Four of these hold the upper plate of a small display quadcopter above its base. Heights are from the base's top face.

- Lower socket: 2.3 mm bore with its mouth at +0.6 mm and a 0.3 mm lead-in. Its 118° conical bottom starts at -1.7 mm, with a 1.2 mm vent below.
- Upper socket: 2.5 mm across, from +14.5 mm to a flat floor at +15.9 mm, with a 0.3 mm lead-in.
- The piece must seat at the bottom of both, since it sets the distance between the plates.
- While loose, its upper end can stray 0.87 mm and must still find its socket.
- A hand pushes the upper plate sideways: 2.5 N on each piece, with both ends held square.
- 200 a year, made by one person with a 3D printer.

Held square at both ends, the piece bends in a double curve over the 13.9 mm between sockets: 2.5 x 6.95 = 17 N·mm. At 2.2 mm across, that is about 19 MPa. Printed upright, the layers would part under it, so I print it in PLA lying down, with the beads along its length. A flat 0.2 mm deep gives it a footing on the bed, and later a path for thin glue into the lower socket.

It is 17.8 mm long. The foot has a 0.3 mm chamfer, whose edge lands in the drilled cone at -1.9 mm. The upper end has a 0.5 mm chamfer. With the socket's lead-in it catches an error of 1.55 - 0.6 = 0.95 mm, more than the 0.87 mm it has to. The flat lets it stray about 0.1 mm further square to itself, so a piece that leans fully that way needs a nudge. The longer taper also shows which end goes up.

The model, in CadQuery:

```python
"""Standoff. It seats at the bottom of both its sockets, which sets the bay's height; the end with the longer taper is the top.

Here z = 0 is its foot, 1.9 mm below the base's top face. POST_Z and TOP_Z are heights from the base's underside.
"""

import cadquery as cq

LEAD_IN = 0.3  # chamfer on pins, sockets and bed edges
FRAME_T = 2.5
COLLAR_H = 0.6
BAY_H = 14.5
POST_D = 2.2
POST_FLAT = 0.2  # depth of the inboard flat that it lies on to be printed
POST_FOOT, POST_HEAD = 2.5, 1.4  # its lengths in the frame and in the top plate
POST_TIP = 0.5  # chamfer that finds the top plate's socket
POST_Z = FRAME_T + COLLAR_H - POST_FOOT
TOP_Z = FRAME_T + BAY_H

standoff = (
    cq.Workplane("XY")
    .circle(POST_D / 2)
    .extrude(TOP_Z + POST_HEAD - POST_Z)
    .faces("<Z")
    .edges()
    .chamfer(LEAD_IN)
    .faces(">Z")
    .edges()
    .chamfer(POST_TIP)
)
flat = (
    cq.Workplane("XY")
    .box(POST_D, POST_D, TOP_Z + POST_HEAD - POST_Z, centered=(True, True, False))
    .translate((0, POST_FLAT - POST_D, 0))
)

result = standoff.cut(flat)
```
